Water tank and mop carrier of a round floor robot; slides in from behind. Datum: robot's centre on the floor, y forward, z up, mm.

- Bay wall: y −105 to x ±61, then slanting to y −92.2 from x ±78.5. Sides x ±111.8. Body radius 150. Belly z 10.
- Welded cover on the rim, z 49.6.
- Water: 230 ml.
- Air valve in a 7 mm hole through a 2.6 wall, at x 45, z 42.
- Four felt plugs 7.4 × 6 at x ±22 and ±60, y −118, changed from below, lower ends at z 2.5.
- Cloth under z 3.5, reaching forward to y −72.
- Latch plate 37.4 × 1.7 at y −145.3, sliding 3 down, with a 5 mm spring seated at y −140, z 24; must stay dry.
- Air outlet in the belly, x −66 to −38, y −78 to −53.
- Rides over 12 mm bars.
- 200,000 a year.

One PC-ABS moulding is both vessel and mop plate, so no weld lies below the water. The cover welds to the same material.

The vessel fills the bay with walls of nominally 2.2 mm and a 2 mm floor. With 2.6 mm walls its area of about 6,000 mm² times 44 mm would give about 265 ml. The latch's room, the bevelled lower rear edge, draft and sockets would take some 40 ml and leave about 225 ml, 5 ml short of the request. The 0.4 mm saved along some 430 mm of wall, times 44 mm, wins about 7.5 ml, of which the bevel and the air valve's strip take back about 1 ml, so the tank holds about 231 ml.

Draft thins the front wall to 2.0 mm at the air valve, which wants 2.6. A strip 14 mm wide and 0.6 mm thick therefore runs up the wall's inner face from the floor to z 47, and gives the valve its 2.6. The cover's designer is asked to move its locating lip and welding ridge 0.4 mm outward along the thinner walls, whose rim is still 1.8 mm wide at the front.

The latch works in a walled room of its own at the rear, open to the finger from z 31 up, so the tank's water doesn't reach its spring. Water spilled in filling or rinsing does run in, and without a drain could stand up to z 31, 7 mm above the spring's seat. Two 3 mm holes through the room's floor, at x ±8, y −139, let it out, one on each side of the latch's guides, which part the room's bottom up to about z 11. Surface tension can hold at most 10 mm of water over such a hole, up to about z 15, which is 9 mm below the seat. Between the guides, where neither hole reaches, a drop or two stays behind, up to about z 11, which is lower still.

The felt plugs sit in sockets open to the underside, and slots let water in right at the floor, so little is left behind.

Forward of the vessel the 2 mm plate runs on under the belly, steadied by six runners. Its front edge climbs at about 26° to a 1 mm nose, which rides up door bars. A notch in that ramp leaves most of the air outlet free.

The model, in FreeCAD:

```python
"""Tank."""

import math

import FreeCAD as App
import Part
from FreeCAD import Vector

DRAFT = 0.6
LEAN = math.tan(math.radians(DRAFT))
RIB = 1.8
PLAY = 0.25  # between mouldings that move
R = 150
HEIGHT = 73
BELLY = 10
SKIRT = 15  # lower edge of shell and bumper
EXHAUST = (-66, -38, -78, -53)
PUMP_X = 45
PUMP_Z = 42
TANK_X = 111
TANK_RIM = 49.6
TANK_Z = 3.5
TANK_WALL = 2.2
TANK_FRONT = [(80, -93), (62, -106.5)]
MOP_Y, MOP_R = -72, 139.5
MOP_RAMP, MOP_NOSE = 11, 1  # the mop plate's front edge turns up to the belly, and rides over thresholds: its run, and its tip's thickness
LATCH_W = 32
LATCH_Y = -145.3
LATCH_SILL = 31
LATCH_SPRING = (-140, 24, 41)  # y, seat, shelf
DRAIN_D, DRAIN_AT = 3, (8, -139)  # drain holes of the latch's room, the right one's place
WICKS = [(x, -118) for x in (-60, -22, 22, 60)]
WICK_D = 7
WICK_SEAT = 8.5


def oblong(x0, x1, y0, y1, r=0):
    """The corners of a rectangle, for figure and drawn."""
    return [(x0, y0, r), (x1, y0, r), (x1, y1, r), (x0, y1, r)]


def figure(corners, inset=0, z=0):
    """A closed outline through (x, y) or (x, y, corner radius), moved inwards by inset."""
    if sum(a[0] * b[1] - a[1] * b[0] for a, b in zip(corners, corners[1:] + corners[:1])) < 0:
        corners = corners[::-1]
    points = [Vector(c[0], c[1], z) for c in corners]
    starts, ends, arcs = [], [], []
    for i, point in enumerate(points):
        before = (point - points[i - 1]).normalize()
        after = (points[(i + 1) % len(points)] - point).normalize()
        bend = before.cross(after).z  # positive at an outer corner
        corner = point + (after - before) * (inset / bend)
        radius = corners[i][2] if len(corners[i]) > 2 else 0
        if radius:
            radius -= math.copysign(inset, bend)
            turn = before.getAngle(after) / 2
            start = corner - before * (radius * math.tan(turn))
            end = corner + after * (radius * math.tan(turn))
            middle = corner + (after - before).normalize() * (radius / math.cos(turn) - radius)
            arcs.append(Part.Arc(start, middle, end).toShape())
        else:
            start = end = corner
            arcs.append(None)
        starts.append(start)
        ends.append(end)
    edges = []
    for i, arc in enumerate(arcs):
        if arc:
            edges.append(arc)
        edges.append(Part.LineSegment(ends[i], starts[(i + 1) % len(starts)]).toShape())
    return Part.Wire(edges)


def both(half):
    """The right half's places or corners, then their mirror images in reverse."""
    return [*half, *[(-p[0], *p[1:]) for p in reversed(half)]]


def pair(shape):
    """The shape and its mirror image on the left."""
    return [shape, shape.mirror(Vector(0, 0, 0), Vector(1, 0, 0))]


def drawn(corners, start, end):
    """Extrudes an outline, true at start, to end, its walls leaning in by the draft."""
    return Part.makeLoft([figure(corners, 0, start), figure(corners, LEAN * abs(end - start), end)], True, True)


def disc(d, place, start, end):
    """The same for a circle."""
    rise = end - start
    return Part.makeCone(d / 2, d / 2 - LEAN * abs(rise), abs(rise), Vector(place[0], place[1], start), Vector(0, 0, rise))


def turned(*corners):
    """Revolves a section, drawn in (r, z), about z."""
    points = [Vector(r, 0, z) for r, z in corners]
    section = Part.Face(Part.makePolygon(points + points[:1]))
    return section.revolve(Vector(0, 0, 0), Vector(0, 0, 1), 360)


def radius_at(z):
    """The side wall's outer radius: it leans in from the skirt."""
    return R - LEAN * (z - SKIRT)


def tank_body(inset, radius, start, end):
    (x0, y0), (x1, y1) = TANK_FRONT
    slant = inset * math.tan(math.atan2(y0 - y1, x0 - x1) / 2)
    outline = both([(x1 + slant, y1 - inset, 8), (x0 + slant, y0 - inset, 8), (TANK_X - inset, y0 - inset), (TANK_X - inset, -200)])
    return drawn(outline, start, end).common(disc(2 * (radius - inset), (0, 0), start, end))


AIR_Y = TANK_FRONT[1][1]  # the wall through which the pump's air enters


def tank_water(bottom, top):
    water = tank_body(TANK_WALL, radius_at(top), top, bottom)
    return water.cut(turned((MOP_R - 3.4, TANK_Z + 1), (R - 1, SKIRT + 1.6), (R + 5, SKIRT + 1.6), (R + 5, TANK_Z + 1)))


LATCH_ROOM = (LATCH_W / 2 + 6, LATCH_Y + 11.4)  # its walls' outer x and y, at the floor

floor, half = TANK_Z + 2, LATCH_W / 2
water = tank_water(floor, TANK_RIM)

# a dry room for the latch, with its guides and spring seat
fittings = drawn(oblong(-LATCH_ROOM[0], LATCH_ROOM[0], -R - 5, LATCH_ROOM[1], 2), TANK_Z, TANK_RIM)
fittings = fittings.cut(drawn(oblong(-half - 3.6, half + 3.6, -R - 9, LATCH_Y + 8.6), TANK_RIM, TANK_Z))
guides = pair(drawn(oblong(2.8, 5, LATCH_Y + 1.7, LATCH_Y + 10), TANK_Z, LATCH_SPRING[2] + 3))
seat = drawn(oblong(-1, 1, LATCH_Y + 2.2, LATCH_Y + 10), TANK_Z, LATCH_SPRING[1])
fittings = fittings.fuse(guides + [seat]).removeSplitter()
fittings = fittings.common(turned((0, floor - 1), (MOP_R - 2, floor - 1), (R - 1.4, SKIRT + 1), (R - 1.8, TANK_RIM + 1), (0, TANK_RIM + 1)))

# mop plate under the chassis
tip, top = MOP_Y + MOP_RAMP, BELLY - PLAY
section = Part.Face(figure([(-120, TANK_Z), (MOP_Y, TANK_Z), (tip, top - MOP_NOSE), (tip, top, 0.6), (tip - 3, top), (MOP_Y - 0.5, floor), (-120, floor)]))
section.Placement = App.Placement(Vector(-TANK_X, 0, 0), App.Rotation(Vector(1, 1, 1), 120))  # drawn in (y, z)
plate = section.extrude(Vector(2 * TANK_X, 0, 0))
plate = plate.common(Part.Face(figure(oblong(-TANK_X + 2, TANK_X - 2, -120, tip, 6))).extrude(Vector(0, 0, HEIGHT)))
plate = plate.common(Part.makeCylinder(MOP_R - 1.6, HEIGHT))
plate = plate.cut(drawn(oblong(EXHAUST[0] - 2, EXHAUST[1] + 2, MOP_Y, 0, 2), BELLY, 0))  # the ramp leaves the exhaust free

tank = tank_body(-0.1, R + 0.02, TANK_Z, TANK_RIM)
runners = []
for x, y in ((20, AIR_Y), (52, AIR_Y), (94, TANK_FRONT[0][1])):
    runners += pair(drawn(oblong(x - RIB / 2, x + RIB / 2, y - 1, MOP_Y - 4), floor - 1, BELLY - PLAY))
tank = tank.fuse([plate] + runners).removeSplitter()
tank = tank.cut(turned((MOP_R - 1.5, TANK_Z), (R + 1, SKIRT + 1), (R + 5, SKIRT + 1), (R + 5, TANK_Z)))
tank = tank.cut(water)
strip = drawn(oblong(PUMP_X - 7, PUMP_X + 7, AIR_Y - 3.3, AIR_Y - 1), floor - 1, PUMP_Z + 5)  # makes the wall 2.6 thick at the air valve; it ends below the cover's lip
tank = tank.fuse([strip, fittings]).removeSplitter()
tank = tank.cut(drawn(oblong(-half, half, -R - 5, LATCH_Y + 0.5), TANK_RIM, LATCH_SILL))
tank = tank.cut(pair(disc(DRAIN_D, DRAIN_AT, TANK_Z, SKIRT)))  # lets spilled water out of the latch's room

# Sockets for the cotton plugs, which are changed from below; slots let the water in at the floor
tank = tank.fuse([disc(WICK_D + 3.6, place, floor - 1, WICK_SEAT + 1.6) for place in WICKS]).removeSplitter()
tank = tank.cut([disc(WICK_D, place, TANK_Z, WICK_SEAT) for place in WICKS])
slot = (WICK_D + 5) / 2
tank = tank.cut([drawn(oblong(x - slot, x + slot, y - 1, y + 1), WICK_SEAT + 1.6, floor) for x, y in WICKS])
tank = tank.cut(Part.makeCylinder(3.5, 5, Vector(PUMP_X, AIR_Y - 4, PUMP_Z), Vector(0, 1, 0)))

result = tank.removeSplitter()
Part.show(result)
```
